We need a lid for the underside of a robot's base. It keeps splashes and fingers off the cables, and comes off for service once the robot is unbolted.

Measure from the stand's surface, z = 0. The base has a round recess, 164 mm across, whose seat lies at z = 4. Four M3 threads, 6 mm deep, stand in that seat on a 148 mm circle, 90° apart. Outside them a foam ring, 156.6 to 163.4 mm across, pushes down on the lid when it is squeezed. Button-head screws, 1.65 mm high, hold the lid and must not touch the stand.

It carries no other load. The air may be damp and oily. Quantity: 600 a year.

The lid only has to stay flat against a soft foam ring, so a plain disc of 5052 sheet does, cut by laser and painted. It needs no tool of its own.

Height sets the thickness. The recess is 4 mm deep and the screw heads take 1.65 mm. A 1.5 mm sheet leaves 2.5 mm under it, so the heads stay 0.85 mm off the stand. A 2.5 mm sheet would leave 1.5 mm, and the heads would touch.

The disc is 163.2 mm across, 0.4 mm clear of the recess all round, and still covers the foam ring to within 0.1 mm of its outer edge. The four holes are 3.4 mm. They lie inside the ring, so only the screw heads close them. I accept that, as they face down into a sheltered gap.

The model, in build123d:

```python
"""Base cover. Here z = 0 is its underside, which lies 2.5 mm above the stand."""

import math
from build123d import *

SHEET = 1.5
CLEARANCE = {2.5: 2.9, 3: 3.4, 4: 4.5, 5: 5.5, 10: 11}  # ISO 273
COVER_R = 82
COVER_BOLT_R = 74


def sin(degrees):
    return math.sin(math.radians(degrees))


def cos(degrees):
    return math.cos(math.radians(degrees))


def polar(r, angle, z=0):
    return Vector(r * cos(angle), r * sin(angle), z)


def evenly(count, start=0):
    return [start + k * 360 / count for k in range(count)]


def circle_of(r, angles, z=0):
    return [Pos(polar(r, a, z)) for a in angles]


def base_cover_outline():
    with BuildSketch() as outline:
        Circle(COVER_R - 0.4)
        with Locations(circle_of(COVER_BOLT_R, evenly(4, 45))):
            Circle(CLEARANCE[3] / 2, mode=Mode.SUBTRACT)
    return outline.sketch


with BuildPart() as cover:
    extrude(base_cover_outline(), amount=SHEET)

result = cover.part
```
